- Job: one of three pins that locate a wafer pod on a load port. Grooves in the pod's base settle on them and centre it.
- Pod side, to SEMI E57: 12 mm across, top 13 mm above the seat plate, with a rounded lead that lets the pod slide into place.
- Plate side: flat 6061 aluminium, 10 mm thick. Nothing may stick out below it.
- Room: the plate is free for 12 mm round the pin's axis, but for an engraved line 0.4 mm deep that may run under the pin.
- Load: a 9 kg pod set down crooked puts 90 N on one pin. Seated and clamped, the worst pin carries about 70 N.
- Pods slide on and off all day in a cleanroom; no flaking coating or rust.
- A worn pin must be changed from above.
- 240 a year.

The pin has to centre a pod, stand at a fixed height and come out from above. I turn it from 303 stainless bar, which cuts well and needs only passivating, so there is no coating to flake.

A 12 mm body rises to 13 mm. Its shoulder is rounded at 10 mm radius and runs at 45° into a nose of 3 mm radius, so a crooked pod slides down instead of catching an edge.

Below, an M6 stud 9 mm long stays inside the 10 mm plate. A 16 mm flange, 1.5 mm thick, sets the height and takes the load: straight down, 90 N over roughly 160 mm² is about 0.6 MPa on the aluminium. An undercut behind the thread lets the flange close on the plate. Two flats, 14 mm apart, are milled on the flange for a thin spanner, so the locating surface is never gripped. The flange's 8 mm radius fits the 12 mm of free plate.

CAD program (build123d, mm):

```python
"""Pod pin."""

import math
from collections import namedtuple
from build123d import *

POD_PIN_STUD = (6, 9)
Thread = namedtuple("Thread", "pitch clear head key flats")
THREADS = {2.5: Thread(0.45, 2.9, 4.5, 2, 5), 3: Thread(0.5, 3.4, 5.5, 2.5, 5.5), 4: Thread(0.7, 4.5, 7, 3, 7), 5: Thread(0.8, 5.5, 8.5, 4, 8),
           6: Thread(1, 6.6, 10, 5, 10), 8: Thread(1.25, 9, 13, 6, 13), 10: Thread(1.5, 11, 16, 8, 16), 16: Thread(2, 17.5, 24, 14, 24)}
ADD, CUT = Mode.ADD, Mode.SUBTRACT


def grid(dx, dy, x=0, y=0):
    """The corners of a rectangle about (x, y); two points if one side is 0."""
    return sorted({(x + i * dx / 2, y + j * dy / 2) for i in (-1, 1) for j in (-1, 1)})


def outline(corners):
    """A flat face from corners (x, y) or (x, y, radius)."""
    spots, edges, ends = [Vector(c[0], c[1]) for c in corners], [], []
    for k, corner in enumerate(corners):
        here, radius = spots[k], corner[2] if len(corner) > 2 else 0
        back, on = (spots[k - 1] - here).normalized(), (spots[(k + 1) % len(spots)] - here).normalized()
        half = math.acos(max(-1, min(1, back.dot(on)))) / 2
        ends.append((here + back * (radius / math.tan(half)), here + on * (radius / math.tan(half))))
        if radius:
            edges.append(Edge.make_three_point_arc(ends[-1][0], here + (back + on).normalized() * (radius / math.sin(half) - radius), ends[-1][1]))
    edges += [Edge.make_line(ends[k - 1][1], ends[k][0]) for k in range(len(ends)) if (ends[k - 1][1] - ends[k][0]).length > 1e-6]
    face = Face(Wire.combine(edges, 1e-6)[0])
    return face if face.normal_at().Z > 0 else -face


def slab(w, h, z0, z1, r=0, at=(0, 0), mode=ADD, plane=Plane.XY):
    """A rectangular pad or pocket at one place or a list of places."""
    with BuildSketch(plane.offset(z0)) as sketch:
        with Locations(*(at if isinstance(at, list) else [at])):
            RectangleRounded(w, h, r) if r else Rectangle(w, h)
    extrude(sketch.sketch, amount=z1 - z0, mode=mode)


def turned(profile, mode=ADD):
    """Revolves corners (radius, z) about z."""
    revolve(Plane.XZ * outline(profile), Axis.Z, mode=mode)


def relief(d):
    """Diameter and width of the undercut behind a thread."""
    return round(d - 1.5 * THREADS[d].pitch, 1), 2 * THREADS[d].pitch


def stud(d, length):
    """The profile of a threaded end under z = 0, with its chamfer and undercut."""
    root, width = relief(d)
    return [(0, -length), (root / 2, -length), (d / 2, (d - root) / 2 - length), (d / 2, -width), (root / 2, -width), (root / 2, 0)]


# Kinematic coupling pin to SEMI E57
with BuildPart() as part:
    turned([*stud(*POD_PIN_STUD), (8, 0), (8, 1.5), (6, 1.5), (6, 8.5, 10), (1.5, 13, 3), (0, 13)])
    slab(4, 16, 0, 1.5, 0, grid(18, 0), CUT)  # spanner flats

result = part.part
```
